Road buzz must be damped between a steering shaft's inner steel sleeve and the barrel around it. The sleeve is 29 mm across and 50 mm long; the barrel's bore is 35 mm, with a 1 mm lead-in. An 8 mm steel pin crosses both, 24 mm from the sleeve's inner end, and must be free to swing 2.6° each way before it meets the barrel. Ordinary steering of 2 to 8 N m should pass through this part alone, and it must centre the pin again afterwards. It sees -40 to 100 °C and damp, and 20,000 are made a year.

The gap is 3 mm, and the part must grip the barrel without glue there, so it is moulded oversize: 36.2 mm outside, a 3.6 mm wall squeezed by a sixth. EPDM suits the heat and damp. It is transfer moulded onto the primed sleeve, which bonds the inner face.

Rubber keeps its volume, so the squeezed wall has to grow in length. A 40 mm bush becomes about 40 × (36.2² − 29²)/(35² − 29²) = 49 mm, which just fits the 50 mm sleeve. It therefore starts 5 mm in from each end.

Outer edges have 1 mm chamfers to enter the bore. A 10 mm cross hole lets the 8 mm pin through, with some room for the squeezed rubber to bulge. The torque at 2.6° is estimated at 17 N m, twice ordinary steering, and has to be measured.

The part in FreeCAD (millimetres):

```python
"""Isolator bush. Drawn as moulded: the barrel squeezes it by a sixth, and it spreads to the sleeve's ends."""

import FreeCAD as App
import Part
from FreeCAD import Vector

PIN_AT = 64
BARREL_END = 90
SLEEVE_START = 40
STOP_HOLE = 10
LEAD_IN = 1
SLEEVE_D = 29
BUSH_D = 36.2
BUSH_INSET = 5

bush_length = BARREL_END - SLEEVE_START - 2 * BUSH_INSET
base = Vector(0, BUSH_INSET, 0)
axis = Vector(0, 1, 0)

bush = Part.makeCylinder(BUSH_D / 2, bush_length, base, axis)
rims = [e for e in bush.Edges if isinstance(e.Curve, Part.Circle)]
bush = bush.makeChamfer(LEAD_IN, rims)
bush = bush.cut(Part.makeCylinder(SLEEVE_D / 2, bush_length, base, axis))

stop_hole = Part.makeCylinder(
    STOP_HOLE / 2, 2 * BUSH_D, Vector(0, PIN_AT - SLEEVE_START, -BUSH_D)
)

result = bush.cut(stop_hole)
Part.show(result)
```
